The lower post of a lifting armrest is a box with steel side walls, and an inner post slides in it. I need the box's rear wall, 100 a year.

Measure down from the post's top edge and sideways from its centreline, looking from the machine's front toward the user. The two side walls are 10 mm thick, 54 mm deep and stand 90 mm apart. A round axle, 25 mm in diameter, crosses the box 394 mm down. A clamp knob with an M8 stud sits 44 mm down and 20 mm to the right. A clamp lever, also M8, sits 158 mm down and 20 mm to the left. A small bracket beside the lever takes two M4 screws, 4.5 and 18.5 mm right of centre at the lever's height.

Each clamp squeezes with about 3 kN. Inside, the post's liner bears on the wall from 24.5 mm off centre outward. The box also bends with 550 N·m, 214 mm down, where it pivots on bushes in a 23 mm bore through each side wall.

This wall closes the box and takes the clamps' thrust. It is a flat S355 plate, 90 × 369 × 4 mm, laser cut to fit between the side walls and welded to them.

Four millimetres is enough for both jobs. With a matching wall in front, the box has a section modulus of about 25,700 mm³ at the pivot, so 550 N·m gives 21 MPa. The clamps press close beside the liner, so the plate has little free span to bend over.

Both stud holes are 8.5 mm, clear of the M8 studs. The two bracket holes are tapped M4 straight into the plate, which saves loose nuts inside a box where the inner post slides.

The plate ends 369 mm down, above the axle. The flat blank needs no bending, and it is powder coated with the finished post.

CAD program (build123d, mm):

```python
"""Sleeve back. y is the height above the floor, with the post's top edge at y = 784; x = 0 is the centreline, and z = 0 the outer face."""

from build123d import *

SLEEVE_W = 110
SLEEVE_TOP = 784
SIDE_T, FACE_T = 10, 4
SLEEVE_IN = SLEEVE_W / 2 - SIDE_T
FACE_Z = 415
SLOT_X = 20
KNOB_Z = 740
LEVER_Z = 626
LEVER_W = 18
KEEPER_PLAY = 0.5
KEEPER_HOLES = (15, 29)


def rounded(corners):
    """A flat outline through (x, y) or (x, y, radius) corners."""
    with BuildSketch() as outline:
        Polygon(*[c[:2] for c in corners], align=None)
        for c in corners:
            if len(c) > 2:
                fillet(outline.vertices().sort_by_distance((*c[:2], 0))[0], c[2])
    face = outline.sketch.face()
    return face if face.normal_at().Z > 0 else -face


def through(points, d, plane=Plane.XY):
    """Holes square to a plane, through the piece in hand."""
    with Locations(*[plane.location * Pos(*p) for p in points]):
        Cylinder(d / 2, 2000, mode=Mode.SUBTRACT)


def sleeve_face():
    return rounded([(-SLEEVE_IN, FACE_Z), (SLEEVE_IN, FACE_Z), (SLEEVE_IN, SLEEVE_TOP), (-SLEEVE_IN, SLEEVE_TOP)])


KEEPER_X = -SLOT_X + LEVER_W / 2 + KEEPER_PLAY
KEEPER_SCREWS = [(KEEPER_X + x, LEVER_Z) for x in KEEPER_HOLES]

with BuildPart() as back:
    extrude(sleeve_face(), FACE_T)
    through([(SLOT_X, KNOB_Z), (-SLOT_X, LEVER_Z)], 8.5)
    through(KEEPER_SCREWS, 4)

result = back.part
```
